- Props the rear of a robot's deck, holds the rear housing and carries a pull knob that frees a wheel brake.
- Datum: top of the floor plate, at the plane where the housing touches the post; y points out to the rear. The deck's underside is at z = 89, and the deck is 3 mm thick.
- The deck must locate on the post without screws and lift straight off.
- Floor thread: M5 at x = 0, y = 12, screwed from above.
- The housing is held by an M4 screw from outside, at x = 0, z = 18.
- The pull knob's guide has an M10 thread and passes outward at x = 0, z = 57. Its body is 14 mm across and lies inside. Pull: 50 N.
- Downward load: at most 295 N, half the payload.
- Indoors; 2,000 a year.

I fold a channel from 2 mm S235, 26 mm wide and 21.5 mm deep. Its back is the flat face that the housing and the knob both need. The inside is 22 mm wide, which leaves 4 mm each side of the guide's body. The second leg closes that narrow channel, so it is bent with a gooseneck punch.

The deck rests on the channel's upper edge. Three tabs, one on the back and one on each leg, enter slits in the deck. They locate it both ways, and the deck still lifts straight off. They are 2.8 mm high, so they stay 0.2 mm below the surface.

The foot turns outward, away from the knob's body, and its M5 screw is open from above until the knob is fitted. The knob's 6 mm pin then crosses 49 mm above the screw's head, so the post is screwed down first, and later only the short arm of a hexagon key reaches the screw. The foot is 17 mm wide, narrower than the back, and the legs start 6 mm up, so its bend is free of theirs.

The back has a seat for an M4 press nut at z = 18 and a 10.2 mm hole at z = 57.

The part in CadQuery (millimetres):

```python
"""Rear post. A channel with three tabs that enter the deck; it also carries a brake release. Its origin is the middle of its back, on the floor plate."""

import cadquery as cq

TOP_Z = 277
SCREW_WELL_Z = 203
RELEASE_Z = 242
THICK, THIN = 3, 2  # the two sheet gauges; a bend's inner radius is one thickness
DECK_Z = TOP_Z - THICK
REAR_POST_W = 26
REAR_POST_DEEP = 21.5
WEB_TAB = 12.5
LEG_TAB = 10.5
LEG_TAB_Y = -13
CLEAR = {3: 3.4, 4: 4.5, 5: 5.5, 6: 6.6}  # ISO 273 clearance holes
CLINCH = {3: (4.2, 6.3, 1.5), 4: (5.4, 7.9, 2), 5: (6.4, 8.7, 2), 6: (8.7, 11, 4)}  # shank, body and height of self-clinching nuts
MID_Z = 182
MID_TOP = MID_Z + THICK
REAR_FOOT_L, REAR_FOOT_HOLE = 20, 12
RELEASE_HOLE = 10.2
SIDES = (1, -1)

STOREY = DECK_Z - MID_TOP

half, tab = REAR_POST_W / 2, THICK - 0.2
web = half - 2 * THIN - 0.5

channel = (
    cq.Workplane("XY", origin=(0, 0, 3 * THIN))
    .moveTo(half, -REAR_POST_DEEP)
    .lineTo(half, -2 * THIN)
    .tangentArcPoint((half - 2 * THIN, 0), relative=False)
    .lineTo(2 * THIN - half, 0)
    .tangentArcPoint((-half, -2 * THIN), relative=False)
    .lineTo(-half, -REAR_POST_DEEP)
    .lineTo(THIN - half, -REAR_POST_DEEP)
    .lineTo(THIN - half, -2 * THIN)
    .tangentArcPoint((2 * THIN - half, -THIN), relative=False)
    .lineTo(half - 2 * THIN, -THIN)
    .tangentArcPoint((half - THIN, -2 * THIN), relative=False)
    .lineTo(half - THIN, -REAR_POST_DEEP)
    .close()
    .extrude(STOREY - 3 * THIN)
)

foot = (
    cq.Workplane("YZ")
    .moveTo(-THIN, 4 * THIN)
    .lineTo(-THIN, 2 * THIN)
    .tangentArcPoint((THIN, 0), relative=False)
    .lineTo(REAR_FOOT_L, 0)
    .lineTo(REAR_FOOT_L, THIN)
    .lineTo(THIN, THIN)
    .tangentArcPoint((0, 2 * THIN), relative=False)
    .lineTo(0, 4 * THIN)
    .close()
    .extrude(web, both=True)
)

web_tab = cq.Workplane("XY", origin=(0, -THIN / 2, STOREY)).rect(WEB_TAB, THIN).extrude(tab)
leg_tabs = (
    cq.Workplane("XY", origin=(0, 0, STOREY))
    .pushPoints([(side * (half - THIN / 2), LEG_TAB_Y) for side in SIDES])
    .rect(THIN, LEG_TAB)
    .extrude(tab)
)

foot_hole = cq.Workplane("XY").center(0, REAR_FOOT_HOLE).circle(CLEAR[5] / 2).extrude(2 * THIN, both=True)
nut_hole = cq.Workplane("XZ").center(0, SCREW_WELL_Z - MID_TOP).circle(CLINCH[4][0] / 2).extrude(2 * THIN, both=True)
release_hole = cq.Workplane("XZ").center(0, RELEASE_Z - MID_TOP).circle(RELEASE_HOLE / 2).extrude(2 * THIN, both=True)

post = (
    channel.union(foot)
    .union(web_tab)
    .union(leg_tabs)
    .cut(foot_hole)
    .cut(nut_hole)
    .cut(release_hole)
)

result = post
```
